- A hand lever that draws a sprung locking bolt out of its hole. Let go, it must return and let the bolt lock again, even when dry.
- Datum: a 6 mm pivot pin across the bolt, which is 16 mm in diameter and forked by a 5.6 mm slot.
- The lever pushes against a flat steel track square to the bolt, in a slot 6.5 mm wide. The track lies 12.6 mm below the pivot when locked, and reaches from 8 to 15 mm off the bolt's axis on both sides. The bolt must rise 9 mm.
- The spring pulls with 36 N locked and 54 N drawn.
- The hand end takes a 25 mm ball knob on an M6 screw.
- The lever may not swing past either end position.
- Gloved hands, rain, grit; 600 a year.

A round cam is the simplest shape that turns a swing into a lift. Its radius is 20.5 mm, centred 13.1 mm from the pivot, and it raises the bolt 9 mm in a 42° swing.

The swing ends just past where the cam's sideways arm is longest, at 13 mm. The contact then lies 21.6 mm below the pivot, and rubbing on the pivot pin counts as 3.4 mm more, so the spring drives the lever back until friction reaches about 13/(21.6 + 3.4) = 0.52. Clean dry steel can grip at 0.7 to 0.8 from rest, so a bare lever may stay up when dry and leave the bolt unlocked. The lever therefore has a bonded molybdenum disulphide film, 10 to 20 µm thick, wherever it rubs: on the cam's edge, in the pivot hole and on the stop pin. That keeps friction below 0.3 without grease, and must be renewed when bare steel shows. The film goes on after any hardening and with the stop pin in place, and leaves the 6.2 mm pivot hole at least 0.16 mm wider than its pin.

With the knob 80 mm out, the hand needs 54 × 13/80 = 9 N plus friction. A second 6 mm hole beside the pivot holds a pin that meets the bolt's fork at both ends of the swing.

The 5 mm plate runs freely in the 5.6 mm fork. It is laser cut from C45, which can be induction hardened along the cam's edge where it rubs; mild steel could not. The pin holes are drilled for fit.

CAD program (CadQuery, mm):

```python
"""Latch lever. Cam edge, pivot hole and stop pin get a bonded dry film of molybdenum disulphide, which isn't drawn."""

import math
import cadquery as cq

BOLT_D = 16
BOLT_PLAY = 0.05
LATCH_TRAVEL = 9
BOLT_SLOT_W = 5.6
LEVER_T, LEVER_L, LEVER_W, LEVER_RISE, LEVER_SWING, LEVER_PIN_D, LEVER_HOLE, KNOB_HOLE = 5, 80, 20, 20, 42, 6, 6.2, 6.6
CAM_R, CAM_ANGLE = 20.5, 143  # the cam ends close to its longest arm, which helps the spring to shut the latch
CAM_THROW = LATCH_TRAVEL / (math.sin(math.radians(CAM_ANGLE)) - math.sin(math.radians(CAM_ANGLE + LEVER_SWING)))


def polar(r, angle):
    return r * math.cos(math.radians(angle)), r * math.sin(math.radians(angle))


KNOB_AT, CAM_AT = polar(LEVER_L, LEVER_RISE), polar(CAM_THROW, CAM_ANGLE)
FORK_EDGE = math.sqrt((BOLT_D - BOLT_PLAY) ** 2 - BOLT_SLOT_W ** 2) / 2
LEVER_STOP_AT = polar((FORK_EDGE + LEVER_PIN_D / 2) / math.cos(math.radians(LEVER_SWING / 2)), 180 - LEVER_SWING / 2)

arm = (
    cq.Workplane("XY")
    .center(*polar(LEVER_L / 2, LEVER_RISE))
    .slot2D(LEVER_L + LEVER_W, LEVER_W, LEVER_RISE)
    .extrude(LEVER_T)
)

lever = (
    cq.Workplane("XY")
    .moveTo(*CAM_AT)
    .circle(CAM_R)
    .extrude(LEVER_T)
    .union(arm)
    .pushPoints([(0, 0)])
    .circle(LEVER_HOLE / 2)
    .pushPoints([LEVER_STOP_AT])  # a pin here meets the bolt's fork at both ends of the swing
    .circle(LEVER_PIN_D / 2)
    .pushPoints([KNOB_AT])
    .circle(KNOB_HOLE / 2)
    .cutThruAll()
)

result = lever
```
